A servo's potentiometer has to follow the steel output gear without lost motion, and this small coupling joins the two. Measure from its open lower end, z up, in mm.

Outside, it sits in a pocket of the gear, 5.0 across and 3 deep, with a keyway 1.5 wide that reaches 3 from the axis. The pocket's roof has a further recess 2.5 across in the middle. Inside, it takes the potentiometer's brass shaft, 3 across with two flats 1.8 apart, which reaches up to z 1.9. At mid-travel one of the flats faces the keyway. The shaft is pushed in when the gear is lowered onto it.

The torque is only the potentiometer's friction, but it reverses constantly. Expect up to about 80 °C and some grease. We build 5,000 a year.

Any play here becomes an error in the horn's angle, so every contact that carries the turn is a light press. Acetal suits that: it yields without cracking, slides on easily and stands the grease. It is injection moulded, with the gate in the middle of its roof, where the gear's recess has room for the gate's stub.

The body is 5.06 mm across for the 5.0 mm pocket. The key is 1.58 mm wide in its 1.5 mm way, so the insert cannot turn even if the round press relaxes.

The slot is 1.72 mm wide on flats 1.8 mm apart. It is 2.2 mm deep, so the shaft's end stays 0.3 mm clear of the 0.8 mm roof. Chamfers of 0.3 mm lead the round body into the gear and the shaft into the slot. The key is 0.04 mm over the keyway on each side, and the steel edge could shave the press off a square end. Chamfers of 0.2 mm on its two upper side edges narrow that end to 1.18 mm, which enters the way freely.

CAD program (FreeCAD, mm):

```python
"""Sensor insert."""

import FreeCAD as App
import Part
from FreeCAD import Vector

LEAD_IN = 0.3
GRIP = 0.03
BREAK = 0.15
INSERT_D = 5
INSERT_L = 3
INSERT_FLOOR = 0.8
KEY_W, KEY_R, SLOT_GRIP = 1.5, 3, 0.08  # the insert is keyed to the gear and tight on the potentiometer's flats
KEY_LEAD_IN = 0.2  # keeps the steel edge from shaving the key's sides
POT_SHAFT_D = 3
POT_FLATS = 1.8


def edges_at(part, z):
    return [e for e in part.Edges if abs(e.BoundBox.ZMin - z) < 1e-4 and abs(e.BoundBox.ZMax - z) < 1e-4]


coupling = Part.makeCylinder(INSERT_D / 2 + GRIP, INSERT_L)
coupling = coupling.makeChamfer(LEAD_IN, edges_at(coupling, INSERT_L))

key_y = (KEY_W + SLOT_GRIP) / 2
key_z = INSERT_L - 2 * LEAD_IN
key = Part.Face(Part.makePolygon([
    Vector(0, -key_y, 0),
    Vector(0, key_y, 0),
    Vector(0, key_y, key_z - KEY_LEAD_IN),
    Vector(0, key_y - KEY_LEAD_IN, key_z),
    Vector(0, -key_y + KEY_LEAD_IN, key_z),
    Vector(0, -key_y, key_z - KEY_LEAD_IN),
    Vector(0, -key_y, 0),
]))
coupling = coupling.fuse(key.extrude(Vector(KEY_R - BREAK / 2, 0, 0))).removeSplitter()

pocket_r = POT_SHAFT_D / 2 + BREAK / 2
pocket_w = POT_FLATS - SLOT_GRIP
pocket_h = INSERT_L - INSERT_FLOOR
pocket = Part.makeCylinder(pocket_r, pocket_h).common(
    Part.makeBox(pocket_w, INSERT_D, pocket_h, Vector(-pocket_w / 2, -INSERT_D / 2, 0))
)
coupling = coupling.cut(pocket)

# the pocket's mouth
mouth = [e for e in edges_at(coupling, 0) if all(v.Point.Length < pocket_r + 0.01 for v in e.Vertexes)]
coupling = coupling.makeChamfer(LEAD_IN, mouth)

result = coupling
Part.show(result)
```
